Bolted between a robot's reducer and the next link, this part passes on 433 N m at peak. From the reducer's output face as zero: the output is 104 mm across, with 12 M5 threads on a 72 mm circle and a 3 mm pin hole on the same circle, midway between two of them. A lip seal for 130 mm lies from -6 to 0, round a reducer body of 115 mm that ends at -3; the reducer's 140 mm flange ends at -7. The next link's socket starts at +1: 130 mm JS7, 16 deep, stepping to 128.4 for an O-ring 123 x 2, with 23 radial M4 holes and a 5 mm dowel slot every 15°, 5.5 from its face. A central tube with an M35 end, two flats 33 apart and a 52 mm nut must be held from turning. 600 a year.

Seal, socket and reducer share one axis, so the hub is turned from bar. Its rim is 129.94 mm across, to js6, from the seal's skirt to the spigot, so one surface serves both lip and socket. Hard anodising lets the lip run on aluminium; 7075-T6 carries the threads.

An 8 mm disc takes the M5 screws. At friction 0.15 they must each clamp 433 / 0.036 / 12 / 0.15 = 6.7 kN, or 470 MPa in the thread, so they need a high grade. A recess 2 mm deep centres the hub on the output, and a pressed pin clocks it.

The spigot's wall is 16 mm, so the radial threads stay blind. Its nose steps down to 128.3 mm, and the O-ring passes the socket's screw holes without touching. The central hole has two flats, which hold the tube while its nut is tightened.

The part in FreeCAD (millimetres):

```python
"""Large output hub. The reducer's output face, the brief's zero, lies at z = 90; the next link is toward +z."""

import math

import FreeCAD as App
import Part
from FreeCAD import Vector

RUNNING_GAP = 1  # between a housing and the link that it turns
PITCH = {2.5: 0.45, 3: 0.5, 4: 0.7, 5: 0.8, 6: 1, 8: 1.25, 10: 1.5, 16: 1.5}
TAP_DRILL = {2.5: 2.05, 3: 2.5, 4: 3.3, 5: 4.2, 6: 5, 8: 6.8, 10: 8.5, 16: 14.5}
CLEARANCE = {2.5: 2.9, 3: 3.4, 4: 4.5, 5: 5.5, 6: 6.6, 8: 9}
SPIGOT_PLAY = 0.1
DOWEL_PRESS = 0.02
LEAD_IN = 0.5
BAND_SEAT = 2.5
HEAD_SUNK = 0.1  # a seam's radial screws and its dowel lie under the band
SEAL_RAMP = 30  # angle of the lead-in to a socket's sealing bore
HUB_PIN = 3

# z = 0 is the axis of the neck; the output looks to +z.
joint_radius, leg, band = 74, 90, 11
seal = (142, 6)
spigot, seam_play, spigot_length, spigot_bore, cord = 130, 0.06, 16, 98, 2
radial, dowel, hub_disc = (4, 16, 23), (5, 14), 8
gear_body, output = 115, 104
hub_screws = (5, 16, 12, 72)  # thread, length, count, circle
tube_bearing, tube_flats = (35, 55, 10), 33
hub_floor = leg + hub_disc
seal_bore = spigot - 0.8 * cord


def outline(points):
    """A closed outline; on the XZ plane it is the half section (radius, z) of a round piece."""
    corners = [Vector(x, 0, z) for x, z in points]
    return Part.Face(Part.makePolygon(corners + corners[:1]))


def circle_of(d, count, start=None):
    """Points on a bolt circle; without a start angle they straddle the x axis."""
    start = 180 / count if start is None else start
    angles = [math.radians(start + k * 360 / count) for k in range(count)]
    return [(d / 2 * math.cos(a), d / 2 * math.sin(a)) for a in angles]


def on_top(points, z):
    return [(Vector(x, y, z), Vector(0, 0, 1)) for x, y in points]


def bore(shape, places, d, depth):
    """Plain holes, down from each place."""
    return shape.cut([Part.makeCylinder(d / 2, depth, at, up * -1) for at, up in places])


def drill_depth(thread, depth):
    return depth + 3 * PITCH[thread]


def tap(shape, places, thread, depth):
    """Blind threads, with the core hole that runs on below them."""
    shape = bore(shape, places, thread, depth)
    return bore(shape, places, TAP_DRILL[thread], drill_depth(thread, depth))


def thread_depth(thread, engaged):
    return round(engaged + 1.5 * PITCH[thread] + 0.2, 1)


def round_a_seam(radius):
    z = leg + RUNNING_GAP + band / 2
    return [(Vector(x, y, z), Vector(x, y, 0)) for x, y in circle_of(2 * radius, radial[2] + 1, 0)]


def radial_places(radius):
    """The screws draw the socket's wall down on its close spigot all round; this clamp carries the seam's torque and bending."""
    return round_a_seam(radius)[1:]


def dowel_place(radius):
    """One dowel, pressed into the spigot, clocks the seam: it slides into an open slot in the socket."""
    return round_a_seam(radius)[0]


def dowel_depth():
    """Of the dowel's hole in the spigot."""
    return spigot / 2 - radial_head() + dowel[1] + LEAD_IN


def radial_head():
    return joint_radius - BAND_SEAT - HEAD_SUNK


def radial_thread_depth():
    thread, length, _ = radial
    return thread_depth(thread, spigot / 2 - radial_head() + length)


def spigot_radius():
    return (spigot - seam_play) / 2


def land_radius():
    """The spigot's nose is a step smaller, so that its O-ring passes the radial holes without touching."""
    return (seal_bore - SPIGOT_PLAY) / 2


def groove():
    """The O-ring's groove on a spigot: its middle below the socket's face, its width and its root radius."""
    return spigot_length - 1.5 - cord, round(1.35 * cord, 1), seal_bore / 2 - 0.78 * cord


def seal_ramp():
    """Depths at which the lead-in to the sealing bore starts and ends."""
    at, width, _ = groove()
    end = at - width / 2 - 0.4
    return end - (spigot - seal_bore) / 2 / math.tan(math.radians(SEAL_RAMP)), end


def spigot_step():
    return round(seal_ramp()[0] - LEAD_IN, 1)


def spigot_edge(length):
    """The outside of a spigot, from the socket's face inward, as (radius, depth)."""
    r, (at, width, root) = land_radius(), groove()
    notch = [(r, at - width / 2), (root, at - width / 2), (root, at + width / 2), (r, at + width / 2)]
    return [(spigot_radius(), spigot_step()), (r, spigot_step()), *notch, (r, length - LEAD_IN), (r - LEAD_IN, length)]


def tap_spigot(shape):
    shape = tap(shape, radial_places(spigot / 2), radial[0], radial_thread_depth())
    return bore(shape, [dowel_place(spigot / 2)], dowel[0] - DOWEL_PRESS, dowel_depth())


def tube_seat():
    """Bore of the hub, and the thread of the output tube's nut. Both have two flats, which hold the tube while its nut is tightened."""
    return tube_bearing[0]


def hub_edges():
    """Outside and inside of the output hub, each from the spigot's end back to the skirt that the lip seal runs on."""
    face, skirt, r, c = leg + RUNNING_GAP, leg - seal[1] - 0.5, spigot_radius(), LEAD_IN
    end, floor, clear, rough = face + spigot_length, hub_floor, gear_body / 2 + 1, tube_flats / 2 - c
    outside = [*((q, face + depth) for q, depth in spigot_edge(spigot_length)[::-1]), (r, skirt + 1), (r - c, skirt)]
    inside = [(spigot_bore / 2, end), (spigot_bore / 2, floor), (rough, floor), (rough, leg),
              (output / 2, leg), (output / 2, leg - 2 + c), (output / 2 + c, leg - 2), (clear, leg - 2), (clear, skirt)]
    return outside, inside


def hub_pin():
    """It is pressed into the hub on the bench, and slides into the reducer, so that no press force passes the crossed roller bearing."""
    return hub_screws[3] / 2, 0


outside, inside = hub_edges()
thread, _, count, circle = hub_screws

hub = outline(outside + inside[::-1]).revolve(Vector(0, 0, 0), Vector(0, 0, 1), 360)

seat = Part.makeCylinder(tube_seat() / 2, hub_disc, Vector(0, 0, leg))
flats = Part.makeBox(spigot_bore, tube_flats, hub_disc, Vector(-spigot_bore / 2, -tube_flats / 2, leg))
hub = hub.cut(seat.common(flats))

hub = bore(hub, on_top(circle_of(circle, count), hub_floor), CLEARANCE[thread], hub_disc)
hub = bore(hub, on_top([hub_pin()], hub_floor), HUB_PIN - DOWEL_PRESS, hub_disc)
hub = tap_spigot(hub)

result = hub.removeSplitter()
Part.show(result)
```
